In a water pressure regulator, a sliding tube 6.95 mm across needs a bearing that also parts inlet pressure below from outlet pressure above, up to 16 bar apart. The part stands on a ledge (height 0, 13 mm opening) in an 18 mm bore, sealed there by a 16 x 1 O-ring and kept down by a snap ring 15.4 mm inside, whose underside is at 3 mm. From below it takes a 7.75 x 1.9 mm glide ring with a 7.5 x 1.5 O-ring behind it, and a pressed-in keeper 14.02 mm across and 1.5 mm high, with a 10.2 mm spigot up to 2.4 mm. A spring of 13.1 mm inside diameter stands on it at 3 mm, and the tube's 12.5 mm collar, normally at 8.9 mm, must be stopped after sinking 0.5 mm, under 870 N. Build 100,000 a year for water or glycol at -10 to 120 °C.

I turn it from brass C360 bar, with rim, bore and both seal seats cut in one chucking so that the tube runs true to the outer seal.

The rim is 17.95 mm across and 3 mm high, level with the snap ring. Its groove has a 16.4 mm root, which squeezes the 1 mm cord by 20%. Inside, a 10.4 mm room 2 mm high holds the glide ring, and its O-ring is squeezed 12%, lightly, to keep drag low. A cone leads that O-ring in.

Above the rim a 12.6 mm nose centres the spring and ends at 8.4 mm, exactly 0.5 mm under the collar. After its chamfers the nose offers a ring from 4.3 to 5.5 mm radius, 37 mm², so 870 N gives 24 MPa, which brass carries easily. The 7 mm bore bears the tube with 0.05 mm of clearance.

The model, in OpenSCAD:

```openscad
// Guide.

$fn = 96;

GUIDE_D = 18;
GUIDE_Z = -10;
BITE = 0.5;
WEB_Z = 0.7;
TUBE_D = 7;
TUBE_COLLAR_T = 1;
PLATE_T = 0.8;
GUIDE_H = 3;
GUIDE_NOSE_D = 12.6;
GUIDE_SEAL_D = 16.4;
GUIDE_GROOVE_Z = 0.8;
GUIDE_GROOVE_W = 1.4;
GLIDE_ROOM_D = 10.4;
GLIDE_ROOM_Z = 2.4;
GLIDE_ROOM_L = 2;
KEEPER_D = 14;
KEEPER_H = 1.5;
PLAY = 0.05;
LEAD_IN = 0.3;
NOSE_CHAMFER = 0.8;
SEAL_CONE = 20;
PLATE_Z = WEB_Z - PLATE_T;
GUIDE_L = PLATE_Z - TUBE_COLLAR_T - BITE - GUIDE_Z;

// The outer corner of the cone that leads a seal into a bore which ends at z.
function mouth(d, z, length) = [d / 2 + abs(length) * tan(SEAL_CONE), z + length];

GUIDE_OUTSIDE = [
    [(GUIDE_D - PLAY) / 2 - LEAD_IN, 0],
    [(GUIDE_D - PLAY) / 2, LEAD_IN],
    [(GUIDE_D - PLAY) / 2, GUIDE_H],
    [GUIDE_NOSE_D / 2, GUIDE_H],
    [GUIDE_NOSE_D / 2, GUIDE_L - NOSE_CHAMFER],
    [GUIDE_NOSE_D / 2 - NOSE_CHAMFER, GUIDE_L]
];

// From the nose down to the keeper's seat.
GUIDE_INSIDE = [
    [TUBE_D / 2 + NOSE_CHAMFER, GUIDE_L],
    [TUBE_D / 2, GUIDE_L - NOSE_CHAMFER],
    [TUBE_D / 2, GLIDE_ROOM_Z + GLIDE_ROOM_L],
    [GLIDE_ROOM_D / 2, GLIDE_ROOM_Z + GLIDE_ROOM_L],
    [GLIDE_ROOM_D / 2, GLIDE_ROOM_Z],
    mouth(GLIDE_ROOM_D, GLIDE_ROOM_Z, KEEPER_H - GLIDE_ROOM_Z),
    [KEEPER_D / 2, KEEPER_H],
    [KEEPER_D / 2, 0]
];

module guide() {
    rotate_extrude()
        difference() {
            polygon(concat(GUIDE_OUTSIDE, GUIDE_INSIDE));
            translate([GUIDE_SEAL_D / 2, GUIDE_GROOVE_Z])
                square([(GUIDE_D - GUIDE_SEAL_D) / 2, GUIDE_GROOVE_W]);
        }
}

guide();
```
